An encoder reads its glass disc in parallel light, and this part holds the lens over the lamp and keeps stray light in. Heights are from the lamp board's top, positions from the light's axis: the lamp's chip sits at 0.7; the plano-convex glass lens is 6 mm across, 1.5 thick at the edge and 2.46 in the middle, with its focus 8.4 mm from the flat side; M2 threads lie at (-5, ±7). The disc turns at 12.9, and its 28 mm hub turns about x = -22. It works at 80 °C, and 3,000 a year are needed.

The lens must sit where the chip lies in its focus, so its seat is at 0.7 + 8.4 = 9.1 mm. The flat side faces the lamp.

A black tube of PBT-GF30 holds it: opaque, stiff at 80 °C, and moulded in one shot with its feet. It is 9.8 mm across at the bottom and 11 mm high. The lens's crown then reaches 11.56 mm, 1.3 mm short of the disc.

Below the lens the opening is 5.4 mm. This leaves a ledge 0.35 mm wide in the 6.1 mm seat, and stops light that would pass beside the lens. The lens drops in from the top with 0.1 mm of play, and is glued at its edge, as nothing else keeps it off the disc. The lower bore widens by 1° toward the board and the outside narrows by 1° toward the top, so that pins and mould halves release. Two ears, 6 mm wide and 2 mm thick, reach the screws and stay 1.4 mm clear of the hub's largest radius.

CAD program (FreeCAD, mm):

```python
"""Lens holder. A black tube over the lamp: only the light that the lens makes parallel reaches the disc."""

import math
import FreeCAD as App
import Part
from FreeCAD import Vector

LAMP_SCREW = (17, 7)
LAMP_BOSS_D = 6
LENS_D = 6
LENS_CLEAR = 5.4
LENS_FOCUS = 8.4
LAMP_DIE = 0.7
HOLDER_D, HOLDER_H, HOLDER_FOOT = 9.8, 11, 2
TRACKS_R = 22  # middle of the code tracks


def lean(height, degrees):
    return height * math.tan(math.radians(degrees))


LAMP_SCREWS = [(LAMP_SCREW[0], side * LAMP_SCREW[1]) for side in (1, -1)]


def section(*corners):
    """Half of a round body, for revolving: corners are (radius, z)."""
    points = [Vector(r, 0, z) for r, z in corners]
    return Part.Face(Part.makePolygon(points + points[:1]))


def ear_profile(end, width):
    """A strip from the axis to a round end about the screw."""
    length, w = math.hypot(*end), width / 2
    a, b, c, d = Vector(0, -w, 0), Vector(length, -w, 0), Vector(length, w, 0), Vector(0, w, 0)
    face = Part.Face(Part.Wire([
        Part.makeLine(a, b),
        Part.Arc(b, Vector(length + w, 0, 0), c).toShape(),
        Part.makeLine(c, d),
        Part.makeLine(d, a),
    ]))
    return face.rotated(Vector(0, 0, 0), Vector(0, 0, 1), math.degrees(math.atan2(end[1], end[0])))


LENS_SEAT = LAMP_DIE + LENS_FOCUS

ears, r, clear, seat = [(x - TRACKS_R, y) for x, y in LAMP_SCREWS], HOLDER_D / 2, LENS_CLEAR / 2, LENS_D / 2 + 0.05

holder = Part.makeCone(r, r - lean(HOLDER_H, 1), HOLDER_H)
holder = holder.multiFuse([ear_profile(ear, LAMP_BOSS_D).extrude(Vector(0, 0, HOLDER_FOOT)) for ear in ears])
holder = holder.removeSplitter()

bore = section((0, 0), (clear + lean(LENS_SEAT, 1), 0), (clear, LENS_SEAT), (seat, LENS_SEAT), (seat, HOLDER_H - 0.3), (seat + 0.3, HOLDER_H), (0, HOLDER_H))
holder = holder.cut(bore.revolve(Vector(0, 0, 0), Vector(0, 0, 1), 360))
for x, y in ears:
    holder = holder.cut(Part.makeCylinder(2.2 / 2, HOLDER_FOOT + 2, Vector(x, y, -1)))

result = holder.removeSplitter()
Part.show(result)
```
